In the base frame of a ride-on machine, this member ties a side rail to the tube that edges the deck. The rail is 38.1 mm square with a 3 mm wall; its outer face is the datum, and its top lies 142 mm above the floor. The edge tube is 25.4 mm square, flush on top. Its inner face is 239.1 mm out at this member's centreline and comes 0.76° closer toward the rear.

An adult may step on the deck's edge with 1,150 N, 252 mm out. A wheel spring's seat is welded to the rear face 138 mm out, and a stop plate to the underside 115 mm out; together they push up with at most 1,100 N. The deck lies on top at 142 mm, and a moving arm reaches up to 102 mm. 400 are needed a year.

Only 40 mm is free between the deck and the moving arm, and two brackets need flat faces to be welded to. That points to square tube. S235 box tube of 38.1 × 3 mm fills the room, lies flush with the rail and meets it wall on wall.

I size it as a cantilever from the rail, ignoring help from the edge tube. The step gives 1,150 × 252 = 290 N m, and with a section modulus of about 4,300 mm³ that is 67 MPa, against a yield of 235. The spring's push is smaller and acts nearer the rail.

The piece is sawn to 239.1 mm on its centreline. The inner end is square. The outer end is mitred by 0.76°, so that it closes on the slanting edge tube without a wedge-shaped gap to fill with weld. The edge tube covers only the upper 25.4 mm of that end; the lower 12.7 mm stays open, and lets the welding gas out. There are no holes. It is welded at both ends and powder-coated with the frame.

CAD program (CadQuery, mm):

```python
"""Outrigger, drawn along z: z = 0 is the rail's outer face, z runs outward and x to the rear."""

import math
import cadquery as cq

TUBE = 38.1
TUBE_WALL = 3
DECK_PLAN = [(170, -512, 40), (305, -458, 200), (425, -392, 40), (438, -290, 100), (430, 316, 30)]
RAIL_X = 140
OUTRIGGER_Y = (-238, 96)
RAIL_OUT = RAIL_X + TUBE / 2
HOOP = 25.4
HOOP_INSET = 26.5


def tube(length, w, h, wall=TUBE_WALL):
    """Box tube along z from 0, w along x."""
    bore = (
        cq.Workplane("XY")
        .rect(w - 2 * wall, h - 2 * wall)
        .extrude(length)
        .edges("|Z")
        .fillet(0.5 * wall)
    )
    return cq.Workplane("XY").rect(w, h).extrude(length).edges("|Z").fillet(1.5 * wall).cut(bore)


# The hoop's side run lies HOOP_INSET inside the deck's outer side
(side_x, side_y, _), (rear_x, rear_y, _) = DECK_PLAN[3:]
HOOP_SLANT = (rear_x - side_x) / (rear_y - side_y)
HOOP_SIDE_X = side_x - HOOP_INSET * math.hypot(1, HOOP_SLANT)  # centreline at side_y
OUTRIGGER_L = [HOOP_SIDE_X + (y - side_y) * HOOP_SLANT - HOOP / 2 - RAIL_OUT for y in OUTRIGGER_Y]
length = OUTRIGGER_L[0]

# Outer end cut to the slant of the hoop
end_plane = cq.Plane(origin=(0, 0, length), xDir=(1, 0, HOOP_SLANT), normal=(-HOOP_SLANT, 0, 1))
end_cut = cq.Workplane(end_plane).rect(2 * TUBE, 2 * TUBE).extrude(TUBE)

result = tube(length + 1, TUBE, TUBE).cut(end_cut)
```
